Lid over the cutting-height knob, opened by hand through 90° about its front edge.

Datum: centre line x=0, rear axle y=0, ground z=0. The opening is 154 mm wide at y=−144 and 124 at y=−278; the console's opening bounds its rear near y=−141. The roof's surface is supplied. The knob is 57 mm across at (0,−185), top z=219.

Hinge axis: y=−256, z=207.5. Two 3 x 28 mm steel pins turn in shell slots from x=±64 outward. Shell ledges at x=±55 to ±63, from y=−242 rearward, underside z=209, can stop the swing. Two 6 x 3 mm magnets lie in the shell at (±66,−162), just under z=220.5; matching ones go in this part. The shell has a 40 mm finger recess at the rear edge.

When it is open, a careless hand adds 10 N at its free edge. Sun and rain. 60,000 a year.

The hatch is seen from above and opened by hand, so it is a 3 mm ASA moulding that follows the roof. Toward its front it rises up to 5 mm above the roof, with a 20 mm bevel round that end.

Each pin is pressed into two lugs, 2.95 mm in bore, near x=46 and 59. A slide on each side of the mould forms the bores.

The outer lugs also stop the swing. Each has a tail 17.5 mm long below the axis, which turns up against the shell's ledge at 90°. With 10 N at 124 mm, each tail takes about 39 N some 16 mm from the axis. Its root is 2.6 mm thick and 9.9 mm deep, so the stress is near 11 MPa, against 45 for ASA.

Magnets sit in two bosses, 0.15 mm behind the resting plane, so they pull without touching.

The model, in build123d:

```python
"""Hatch."""

import math
from functools import cache
from build123d import *

DRAFT, RIB_DRAFT, RIB = 1, 0.6, 1.8
SWEEP = 999  # a corner rounded as far as its two sides allow
PRESS, GLUE, PLAY = 0.05, 0.1, 0.15  # a seat is so much smaller, or larger, than what it takes
ROOF_X = (0, 38, 76, 108, 138, 166, 192, 215)
ROOF_BACKSWEEP = (0, 2, 9, 24, 44, 62, 76, 86)
ROOF_ROWS = [  # y in the middle, share of the backsweep, heights
    (166, 0.45, (164, 164, 165, 166, 167, 164, 157, 151)),
    (140, 0.7, (193, 193, 196, 200, 205, 205, 198, 191)),
    (122, 1, (215, 215, 218, 223, 231, 236, 234, 225)),
    (106, 1, (221, 220, 220, 227, 236, 240, 234, 225)),
    (70, 0.75, (224, 223, 222, 229, 237, 241, 235, 226)),
    (25, 0.4, (227, 226, 224, 228, 238, 242, 236, 226)),
    (-20, 0.1, (229, 228, 225, 228, 237, 242, 237, 225)),
    (-55, 0, (231, 230, 226, 228, 235, 240, 232, 218)),
    (-90, 0, (233, 232, 227, 226, 229, 227, 215, 203)),
    (-130, 0, (233, 232, 227, 224, 219, 210, 197, 186)),
    (-175, 0, (231, 230, 226, 221, 207, 191, 179, 169)),
    (-225, 0, (225, 223, 220, 214, 198, 178, 163, 151)),
    (-275, 0, (213, 212, 208, 202, 190, 173, 154, 137)),
    (-325, 0, (196, 195, 189, 183, 175, 161, 143, 127)),
    (-380, 0, (167, 166, 160, 154, 148, 141, 129, 117)),
    (-435, 0, (133, 132, 128, 123, 119, 116, 112, 108)),
]
COVER_WALL = 3
HATCH = [(0, -142, SWEEP), (46, -132, 2), (75.6, -145, 1), (70, -215, SWEEP), (59, -273, 17), (0, -275, SWEEP)]
HATCH_RISE = 5
HATCH_BEVEL = 20
HINGE_Y, HINGE_Z, HINGE_LUG_X, HINGE_PIN = -256, 207.5, (45, 60), (3, 28)
HINGE_TAIL = (1.4, 17.5)
CATCHES = [(66, -162), (-66, -162)]
CATCH_Z = 220.5
CATCH_MAGNET = (6, 3)


def tan(degrees):
    return math.tan(math.radians(degrees))


def both(half):
    """An outline or a set of places with its mirror image about x = 0."""
    whole = [*half, *((-p[0], *p[1:]) for p in reversed(half) if p[0])]
    return [p for p in whole if p[0] or len(p) != 3 or p[2]]


def rect(x0, x1, y0, y1, r=0):
    return [(x0, y0, r), (x1, y0, r), (x1, y1, r), (x0, y1, r)]


def outline(points, z=0, grow=0):
    """A closed wire of lines and tangent arcs at height z, grown outward by so much."""
    flat = [Vector(p[0], p[1], z) for p in points]
    sense = math.copysign(1, sum(a.cross(b).Z for a, b in zip(flat, flat[1:] + flat[:1])))
    bends = []
    for before, here, after, point in zip(flat[-1:] + flat[:-1], flat, flat[1:] + flat[:1], points):
        a, b = (here - before).normalized(), (after - here).normalized()
        half = tan(a.get_angle(b) / 2)
        corner = here + Vector(a.Y + b.Y, -a.X - b.X) * (sense * grow / (1 + a.dot(b)))
        radius = min(point[2], 0.46 * min((here - before).length, (after - here).length) / half) if len(point) > 2 else 0
        reach = radius and half * max(radius + grow * math.copysign(1, sense * a.cross(b).Z), 0.3)
        bends.append((corner - a * reach, a, corner + b * reach))
    edges = []
    for (start, way, end), following in zip(bends, bends[1:] + bends[:1]):
        if start != end:
            edges.append(Edge.make_tangent_arc(start, way, end))
        edges.append(Edge.make_line(end, following[0]))
    return Wire(edges)


def block(points, z0, z1, draft=DRAFT, grow=0, on=Plane.XY):
    """An outline extruded from z0 to z1, narrowing by the draft."""
    if not draft:
        return on * Solid.extrude(Face(outline(points, z0, grow)), (0, 0, z1 - z0))
    return on * Solid.make_loft([outline(points, z0, grow), outline(points, z1, grow - abs(z1 - z0) * tan(draft))], ruled=True)


def peg(d, z0, z1, draft=DRAFT):
    """A round boss, or the room of a hole: d across at z0, narrowing toward z1."""
    high, foot = abs(z1 - z0), Plane((0, 0, z0), x_dir=(1, 0, 0), z_dir=(0, 0, z1 - z0))
    return Solid.make_cone(d / 2, d / 2 - high * tan(draft), high, foot) if draft else Solid.make_cylinder(d / 2, high, foot)


def stud(d, z0, z1, draft=DRAFT):
    """A peg that is lofted, to meet a sculpted face cleanly."""
    rings = [Edge.make_circle(r, Plane.XY.offset(z)) for r, z in ((d / 2, z0), (d / 2 - abs(z1 - z0) * tan(draft), z1))]
    return Solid.make_loft([Wire([ring.transform_geometry(Matrix())]) for ring in rings], ruled=True)


def bore(d, z0, z1):
    return peg(d, z0, z1, 0)


def seat(d, z0, z1, lead=0.5, drafted=0):
    """The room of a fitting bore with a lead-in at its mouth, z0; behind this it may be drafted for a length."""
    way, r = math.copysign(1, z1 - z0), d / 2
    flare = [(r + drafted * tan(DRAFT), z0 + way * lead)] if drafted else []
    return turned([(0, z0), (r + lead, z0), *flare, (r, z0 + way * (lead + drafted)), (r, z1), (0, z1)])


def turned(profile):
    """A profile of corners (r, z, radius) revolved about z."""
    return Solid.revolve(Plane.XZ * Face(outline(profile)), 360, Axis.Z)


def rib(a, b, z0, z1, thick=RIB):
    """A rib from a to b that stands on z0 and is so thick at its tip, z1."""
    side = (Vector(b) - Vector(a)).normalized().cross(Vector(0, 0, thick / 2))
    return block([tuple(Vector(p) + side * s)[:2] for p, s in ((a, 1), (b, 1), (b, -1), (a, -1))], z1, z0, -RIB_DRAFT)


def cut(*shapes):
    add(shapes, mode=Mode.SUBTRACT)


def keep(shape):
    add(shape, mode=Mode.INTERSECT)


def at(x, y, z, way=(0, 0, 1)):
    """A place whose z points the given way."""
    return Plane((x, y, z), x_dir=(0, way[0], 0) if way[0] else (1, 0, 0), z_dir=way).location


def blend(values, t):
    """The cubic B-spline of a row of control values at t."""
    k = min(int(t), len(values) - 2)
    s, row = t - k, [2 * values[0] - values[1], *values, 2 * values[-1] - values[-2]]
    weights = (1 - s) ** 3, 3 * s ** 3 - 6 * s * s + 4, 3 * (s + s * s - s ** 3) + 1, s ** 3
    return sum(w * v for w, v in zip(weights, row[k:k + 4])) / 6


def across(half, u, sign=1):
    return blend([sign * v for v in half[:0:-1]] + list(half), u)


def roof_point(u, v):
    back = across(ROOF_BACKSWEEP, u)
    return Vector(across(ROOF_X, u, -1), blend([y - share * back for y, share, _ in ROOF_ROWS], v), blend([across(z, u) for *_, z in ROOF_ROWS], v))


def solve(rising, value, high):
    low = 0
    for _ in range(24):
        middle = (low + high) / 2
        low, high = (middle, high) if rising(middle) < value else (low, middle)
    return low


@cache
def roof_z(x, y):
    u = solve(lambda u: across(ROOF_X, u, -1), x, 2 * len(ROOF_X) - 2)
    return roof_point(u, solve(lambda v: -roof_point(u, v).Y, -y, len(ROOF_ROWS) - 1)).Z


def under(net):
    return Solid.extrude(Face.make_surface_from_array_of_points(net, tol=0.04, min_deg=3, max_deg=3), (0, 0, -250))


def panel(points, grow=0):
    """A panel's outline as a prism through the roof, opening upward."""
    return block(points, 252, 100, 0.7, grow + 0.6)


def magnet_seat(way):
    """The room of a catch's magnet, over or under the plane in which the hatch rests."""
    return seat(CATCH_MAGNET[0] + GLUE, CATCH_Z, CATCH_Z + way * (CATCH_MAGNET[1] + PLAY), 0.3)


@cache
def hatch_skin(depth):
    """The roof, raised toward the hatch's front, with a bevel round its nose."""
    def rise(x, y):
        ease = lambda d: (s := min(max(d / HATCH_BEVEL, 0), 1)) * s * (3 - 2 * s)
        return HATCH_RISE * ease(y - HATCH[-1][1] + 2) * ease(79 + 0.13 * (y + 145) - abs(x)) * min(max((-145 - y) / 105, 0), 1)
    return under([[Vector(x, y, roof_z(x, y) + rise(x, y) - depth * 1.04) for x in range(-84, 85, 6)] for y in range(-126, -283, -6)])


@cache
def hatch_blank():
    """The hatch before the bores for its hinge pins."""
    inner, outer, tail_z = HINGE_LUG_X[0] + 1.3, HINGE_LUG_X[1] - 1.3, HINGE_Z - HINGE_TAIL[1]
    with BuildPart() as room:
        add(hatch_skin(COVER_WALL))
        with Locations(CATCHES):
            cut(stud(CATCH_MAGNET[0] + 3, CATCH_Z, 235, -DRAFT))
        for s in (-1, 1):  # each pin stands in two lugs
            cut(rib((s * inner, HINGE_Y - 3.6), (s * inner, HINGE_Y + 12), 230, HINGE_Z - 3.8, 2.6))
            cut(rib((s * outer, HINGE_Y - 8.5), (s * outer, HINGE_Y + 3.6), 230, tail_z, 2.6) - block(rect(-70, 70, HINGE_Y + HINGE_TAIL[0], HINGE_Y + 9), tail_z - 1, HINGE_Z - 3.8, RIB_DRAFT))
    with BuildPart() as hatch:
        add(panel(both(HATCH)))
        keep(hatch_skin(0))
        cut(room.part)
        with Locations(CATCHES):
            cut(magnet_seat(1))
    return hatch.part


def hinge_bores():
    return [at(0, HINGE_Y, HINGE_Z, (s, 0, 0)) * bore(HINGE_PIN[0] - PRESS, HINGE_LUG_X[0] - 1, 120) for s in (-1, 1)]


with BuildPart() as hatch:
    add(hatch_blank())
    cut(*hinge_bores())

result = hatch.part
```
